This piece brings the positive pole out through the battery's plastic cover and offers two connections: a taper post to EN 50342-2 (19.5 mm at the foot, taper 1:9, 17 high) and an M8 stud. The datum is the centre of the post's foot, on the contact face, which stands 0.5 mm above a 3 mm deck. The stud is a flanged hexagon bolt, M8 x 25, head down, 37.5 mm from the post's axis and standing 22 mm out; its flange is 18 mm across and its head 8.1 mm high. From the cell a lead pillar of 12 mm comes up the post's axis to the post's top, where the two are fused. The strap below ends 21.5 mm under the datum. Acid must not creep out along the metal. It carries 75 A steady and 600 A for starting, and 100,000 are made a year.

Lead-tin fuses with the pillar and stands the acid. Die casting it round the bolt gives post, pad and stud holder in one piece, with no joint to work loose.

The pad is 24 mm wide and 6 thick. Its 143 mm² carries 600 A to the stud at 4.2 A/mm². The bolt's flange lies 3 mm under the face, so a tightened nut pulls against lead, and a boss 14 mm deep leaves 2.9 mm below the head.

Under the post a bushing 22 mm across reaches 19 mm down, 2.5 clear of the strap. Three grooves about 1.1 mm deep run round it; the cover's plastic fills them and lengthens the acid's path.

The bore narrows from 14 mm to 12.4, so the pillar finds its way in and ends up close to the wall. The taper also frees the core. A small cup at the top holds the molten lead.

The model, in CadQuery:

```python
"""Positive terminal."""

import math

import cadquery as cq

STUD_OFFSET = 37.5
POSITIVE_D = 19.5
POST_H = 17
POST_TAPER = 1 / 9
PAD_D = 24
PAD_T = 6
BUSH_D = 22
BUSH_H = 19
BOSS_H = 14
GROOVES, GROOVE_PITCH, GROOVE_DEPTH, GROOVE_Z = 3, 3.5, 1.3, -12
BORE_TOP = 12.4
BORE_MOUTH = 14
LEAD_IN = 1.5
BURN_CUP = 0.6
STUD_D = 8
STUD_L = 25
STUD_AF, STUD_HEAD, STUD_FLANGE, STUD_EDGE, STUD_SUNK = 13, 8.1, 18, 1.2, 3  # DIN 6921: the flange spreads the nut's pull over the lead


def make_stud():
    head = cq.Workplane("XY").polygon(6, STUD_AF / math.cos(math.pi / 6)).extrude(STUD_HEAD)
    flange = cq.Workplane("XY").circle(STUD_FLANGE / 2).extrude(STUD_EDGE)
    cone = cq.Solid.makeCone(STUD_FLANGE / 2, STUD_D / 2, 2.2, pnt=cq.Vector(0, 0, STUD_EDGE))
    shank = cq.Workplane("XY").circle(STUD_D / 2).extrude(-STUD_L).faces("<Z").edges().chamfer(0.8)
    return head.union(flange).union(cone).union(shank)


def terminal_root():
    """What lies in the cover: the pad, the boss round the stud's head and the grooved bushing."""
    pad = (
        cq.Workplane("XY")
        .center(STUD_OFFSET / 2, 0)
        .slot2D(STUD_OFFSET + PAD_D, PAD_D)
        .extrude(-PAD_T, taper=2)
    )
    boss = cq.Workplane("XY").center(STUD_OFFSET, 0).circle(BUSH_D / 2).extrude(-BOSS_H, taper=2)
    bushing = cq.Workplane("XY").circle(BUSH_D / 2).extrude(-BUSH_H, taper=1)
    grooves = (
        cq.Workplane("XZ")
        .pushPoints([(BUSH_D / 2, GROOVE_Z + (i - (GROOVES - 1) / 2) * GROOVE_PITCH) for i in range(GROOVES)])
        .polygon(4, 2 * GROOVE_DEPTH)
        .revolve(360, (0, 0, 0), (0, 1, 0))
    )
    return pad.union(boss).union(bushing).cut(grooves)


def post_bore():
    """Takes the pillar: a lead-in below, and a cup for the molten lead above."""
    return (
        cq.Workplane("XZ")
        .polyline([(0, -BUSH_H), (BORE_MOUTH / 2 + LEAD_IN, -BUSH_H), (BORE_MOUTH / 2, LEAD_IN - BUSH_H),
                   (BORE_TOP / 2, POST_H - BURN_CUP), (BORE_TOP / 2 + BURN_CUP, POST_H), (0, POST_H)])
        .close()
        .revolve(360, (0, 0, 0), (0, 1, 0))
    )


post_d = POSITIVE_D

stud = make_stud().rotate((0, 0, 0), (1, 0, 0), 180).translate((STUD_OFFSET, 0, -STUD_SUNK))
post = cq.Solid.makeCone(post_d / 2, (post_d - POST_H * POST_TAPER) / 2, POST_H)

result = terminal_root().union(post).cut(post_bore()).cut(stud)
```
